On each of the six guide pillars of a stamping tool, a coil spring returns a ball cage at 30 strokes a minute and needs a firm seat on the shoe; four tools a year take 24 seats. The pillar is 63 mm in diameter, with a neck of 62 mm over the first 3 mm above the shoe, and the seat is dropped over it from the top. The spring, 73 mm outside and 64 mm inside, is 215 mm long when fitted under a cage whose lower end is 230 mm above the shoe, and it pushes down with about 173 N at the bottom of the stroke.

This is a loose ring that fills the height between shoe and spring: 230 − 215 = 15 mm. It also lifts the spring's end coil past the pillar's 3 mm neck, onto the full diameter.

The bore is 63.5 mm. That gives 0.25 mm a side, so the ring slides down the pillar by hand and still stays centred. The spring holds it down, so it needs no fastening.

The load is small: 173 N on the 968 mm² under the spring is 0.2 MPa. Plain C45 carries it without hardening. The ring is turned from hollow bar, which saves boring out a solid one.

It is 92 mm across with 1 mm chamfers, so its flat face reaches 8.5 mm beyond the spring all round.

The model, in build123d:

```python
"""Spring seat."""

from build123d import *

PILLAR_D = 63
SEAT_D = 92
SEAT_H = 15
SEAT_BORE = PILLAR_D + 0.5


def turned(*profile):
    """A piece revolved about z from the corners (diameter, z) of its section."""
    with BuildPart() as piece:
        with BuildSketch(Plane.XZ):
            Polygon(*[(d / 2, z) for d, z in profile], align=None)
        revolve(axis=Axis.Z)
    return piece.part


def barrel(d, z0, z1, edge=1):
    """The corners of one diameter, chamfered at both ends."""
    return [(d - 2 * edge, z0), (d, z0 + edge), (d, z1 - edge), (d - 2 * edge, z1)]


result = turned((SEAT_BORE, 0), *barrel(SEAT_D, 0, SEAT_H), (SEAT_BORE, SEAT_H))
```
